- Keeps three ball bearings from walking out of a cast aluminium wall inside a robot's forearm.
- Datum: the middle bearing's axis; x across, y up.
- Outer rings flush with the wall: 72 mm at the centre, 47 mm at y ±150.
- What turns in them: up to 56 mm in diameter at the centre, 32 mm at the other two.
- M6 threads in the wall at (−20, 58), (−20, 92), (20, −58) and (20, −92).
- Two belt tensioners are screwed to the wall with M8 at (28.65, 65) and (−28.65, −65), on top of this part.
- Room: the wall's milled face, 100 by 400 mm with fully round ends and sunk 3 mm into the casting, and 6 mm from this face to the pulleys.
- Thrust from the belts is slight, about 100 N.
- 300 a year.

One plate for all three bearings saves separate rings and stays put under the tensioners as well. It is laser-cut from 3 mm DC01 sheet, 92 × 372 mm with 40 mm corners, and leaves 3 mm to the pulleys.

The holes do the real work. At the centre 66 mm covers the outer ring by 3 mm all round and clears the turning parts by 5. The outer two holes are 41 mm, again 3 mm over the ring, with 4.5 mm round the shaft.

Four 6.6 mm holes take the M6 screws and two 9 mm holes let the tensioners' M8 pass. These two press the plate down on the opposite side from the M6 pair, so it is held on both sides of each belt's line.

With only 100 N of thrust, a thicker plate would just use up running clearance.

The part in build123d (millimetres):

```python
"""Bearing plate."""

import math
from collections import namedtuple
from build123d import *

X, Y, Z = Vector(1, 0, 0), Vector(0, 1, 0), Vector(0, 0, 1)
Holes = namedtuple("Holes", "points out d depth kind pitch", defaults=["drill", 0])  # kind: drill, ream, dowel, notch, tap, tap through, spot; pitch: of a fine thread
LEAD_IN = 0.5
Seat = namedtuple("Seat", "at out d height void mouth keep lead", defaults=[0, 0, 0, (LEAD_IN, 45)])
Flat = namedtuple("Flat", "at out length width height")
Groove = namedtuple("Groove", "at out radius half width height")  # a slot on an arc, half degrees to each side of x


def facing(at, out):
    """The place at a point whose z axis is out."""
    return Plane(at, x_dir=Y if abs(out.X) > 0.999 else X - out * out.X, z_dir=out).location


def spot(place, *point):
    return (place * Pos(*point)).position


def polar(radius, angle, z=0):
    return Vector(radius * math.cos(math.radians(angle)), radius * math.sin(math.radians(angle)), z)


def row(count, pitch):
    return [(k - (count - 1) / 2) * pitch for k in range(count)]


def grid(xs, ys, zs):
    return [Vector(x, y, z) for x in xs for y in ys for z in zs]


PITCH = {3: 0.5, 4: 0.7, 5: 0.8, 6: 1, 8: 1.25, 10: 1.5, 12: 1.75, 16: 2, 20: 2.5, 24: 3, 30: 1.5}  # M30 is a fine thread
CLEAR = {3: 3.4, 4: 4.5, 5: 5.5, 6: 6.6, 8: 9, 10: 11, 12: 13.5, 16: 17.5, 20: 22, 24: 25}
ARM_DROP = 55
RETAINER_T = 3
BELT_PITCH = 5
REAR_TEETH = 56
IDLER_TEETH = 20
IDLER_X = {"rear": -65, "A5": -120, "A6": -65}  # a tensioner's screw, from the driven pulley
BULKHEAD = (-44, -26)
MOTOR_PITCH = 150


def spun(profile, place=Pos()):
    """A profile of (radius, z) or (radius, z, fillet), revolved about the z axis of a place."""
    with BuildPart() as part:
        revolve(Plane.XZ * outline(profile), Axis.Z)
    return place * part.part


def outline(points):
    """A polygon of (x, y) or (x, y, corner radius)."""
    area = sum(a[0] * b[1] - a[1] * b[0] for a, b in zip(points, [*points[1:], points[0]]))
    with BuildSketch() as sketch:
        Polygon(*[p[:2] for p in points[::1 if area > 0 else -1]], align=None)
        for x, y, radius in (p for p in points if len(p) == 3):
            fillet(sketch.vertices().sort_by_distance((x, y, 0))[0], radius)
    return sketch.sketch


def oblong(width, height, radius=0, at=(0, 0)):
    corner = (radius,) if radius else ()
    return outline([(at[0] + u * width / 2, at[1] + v * height / 2, *corner) for u, v in ((-1, -1), (1, -1), (1, 1), (-1, 1))])


def pear(x, small, large):
    """The outline round a circle of radius large at the origin and one of radius small at x, left of it."""
    angle = 90 + math.degrees(math.asin((large - small) / -x))
    far = Vector(x, 0)
    with BuildSketch() as sketch:
        with BuildLine():
            ThreePointArc(polar(large, -angle), (large, 0), polar(large, angle))
            Line(polar(large, angle), far + polar(small, angle))
            ThreePointArc(far + polar(small, angle), (x - small, 0), far + polar(small, -angle))
            Line(far + polar(small, -angle), polar(large, -angle))
        make_face()
    return sketch.sketch


def arc_slot(radius, half, width):
    with BuildSketch() as sketch:
        SlotArc(Edge.make_three_point_arc(polar(radius, -half), polar(radius, 0), polar(radius, half)), width)
    return sketch.sketch


def lead_length(lead):
    return lead[0] / math.tan(math.radians(lead[1]))


def prism(sketch, z0, z1, place=Pos()):
    with BuildPart() as part:
        extrude(Pos(0, 0, z0) * sketch, z1 - z0, Z)
    return place * part.part


def remove(*shapes):
    add(list(shapes), mode=Mode.SUBTRACT)


def machine(features):
    """Takes the machined features out of the part that is being built."""
    tools = []
    for f in features.values():
        if isinstance(f, Holes):
            r = f.d / 2
            profile = [(0, 1), (r, 1), (r, -f.depth), (0, -f.depth)]
            if f.kind == "spot":
                profile = [(0, 0), (r, 0), (r, f.depth), (0, f.depth)]
            if f.kind in ("notch", "dowel"):
                profile[3] = (0, -f.depth - 0.6 * r)
            if f.kind == "tap":
                core, floor = r - PITCH[f.d] / 2, -f.depth - 2 * PITCH[f.d]
                profile[3:] = [(core, -f.depth), (core, floor), (0, floor - core * math.tan(math.radians(20)))]
            tool = spun(profile)
            tools += [facing(p, f.out or Vector(p.X, p.Y).normalized()) * tool for p in f.points]
        elif isinstance(f, Seat):
            r, inner = f.d / 2, f.keep / 2
            wall = [(r, f.mouth - lead_length(f.lead)), (r + f.lead[0], f.mouth), (inner, f.mouth)] if f.mouth else [(r, f.height), (inner, f.height)]
            tools.append(spun([(inner, 0), (r, 0), *wall], facing(f.at, f.out)))
        elif isinstance(f, Flat):
            tools.append(prism(oblong(f.length, f.width, 10), 0, f.height, facing(f.at, f.out)))
        elif isinstance(f, Groove):
            tools.append(prism(arc_slot(f.radius, f.half, f.width), 0, f.height, facing(f.at, f.out)))
        else:
            a, b = Vector(f.a), Vector(f.b)
            tools.append(prism(pear(-(b - a).length, f.width / 2, f.width / 2), 0, f.height, Plane(b, b - a, f.out).location))
    if tools:
        remove(*tools)


def finished(blank, features):
    with BuildPart() as part:
        add(blank)
        machine(features)
    return part.part


def allowance(bend, t):
    return math.radians(abs(bend.angle)) * (bend.radius + k_factor(bend, t) * t)


def k_factor(bend, t):
    return 0.38 if bend.radius <= t else 0.43 if bend.radius <= 3 * t else 0.5


def fold_axis(bend, t):
    way = Vector(bend.way)
    start = Vector(bend.at) - way * allowance(bend, t) / 2
    return Axis(start + Z * (t + bend.radius), way.cross(Z)) if bend.angle > 0 else Axis(start - Z * bend.radius, Z.cross(way))


def fold(bends, t):
    """Where the flat beyond these bends comes to lie."""
    place = Pos()
    for bend in bends:
        axis = fold_axis(bend, t)
        place *= Location(axis.position, axis.direction, abs(bend.angle)) * Pos(-axis.position - Vector(bend.way) * allowance(bend, t))
    return place


Sheet = namedtuple("Sheet", "flat t features bends edge", defaults=[{}, (), 0])  # edge: a chamfer round its outline, on both faces


def pierced(sketch, *openings):
    """A flat outline less openings: sketches, or (diameter, points)."""
    with BuildSketch() as flat:
        add(sketch)
        for opening in openings:
            if isinstance(opening, tuple):
                with Locations(*[tuple(p)[:2] for p in opening[1]]):
                    Circle(opening[0] / 2, mode=Mode.SUBTRACT)
            else:
                add(opening, mode=Mode.SUBTRACT)
    return flat.sketch


def pitch_radius(teeth):
    return teeth * BELT_PITCH / math.tau


def idler_place(teeth, belt):
    """A tensioner's screw in the frame of its belt. The wheel meshes with one strand from inside, and is swung outward to tighten it."""
    return Pos(IDLER_X[belt], pitch_radius(teeth) - pitch_radius(IDLER_TEETH))


ALONG = facing((0, 0, -ARM_DROP), X)
REAR_BELTS = {"A4": ALONG * Rot(0, 0, -90), "A5": ALONG * Rot(0, 0, 90)}
REAR_IDLERS = {axis: place * Pos(0, 0, BULKHEAD[0]) * idler_place(REAR_TEETH, "rear") * Rot(180, 0, 0) for axis, place in REAR_BELTS.items()}
RETAINER_SCREWS = [Vector(-20 * s, y * s) for s in (1, -1) for y in (58, 92)]


def bearing_plate():
    """It keeps the three outer rings in the bulkhead."""
    idlers = [spot(ALONG.inverse(), place.position) for place in REAR_IDLERS.values()]
    return Sheet(pierced(oblong(92, 372, 40), (66, [(0, 0)]), (41, grid([0], row(2, 2 * MOTOR_PITCH), [0])), (CLEAR[6], RETAINER_SCREWS), (CLEAR[8], idlers)), RETAINER_T)


sheet = bearing_plate()

with BuildPart() as blank:
    add(prism(sheet.flat, 0, sheet.t))
    if sheet.edge:
        chamfer([edge for face in blank.faces().filter_by(Plane.XY) for edge in face.outer_wire().edges()], sheet.edge)
shape = finished(blank.part, sheet.features)
for bend in reversed(sheet.bends):
    way, half = Vector(bend.way), allowance(bend, sheet.t) / 2
    start, end = (Plane(Vector(bend.at) + way * s, z_dir=way) for s in (-half, half))
    near, flange = shape.solid().split(start, Keep.BOTTOM), shape.solid().split(end, Keep.TOP)
    with BuildPart() as part:
        add(near)
        revolve([f for f in near.faces() if abs(start.to_local_coords(f.center()).Z) < 1e-4], fold_axis(bend, sheet.t), abs(bend.angle))
        add(fold([bend], sheet.t) * flange)
    shape = part.part

result = shape
```
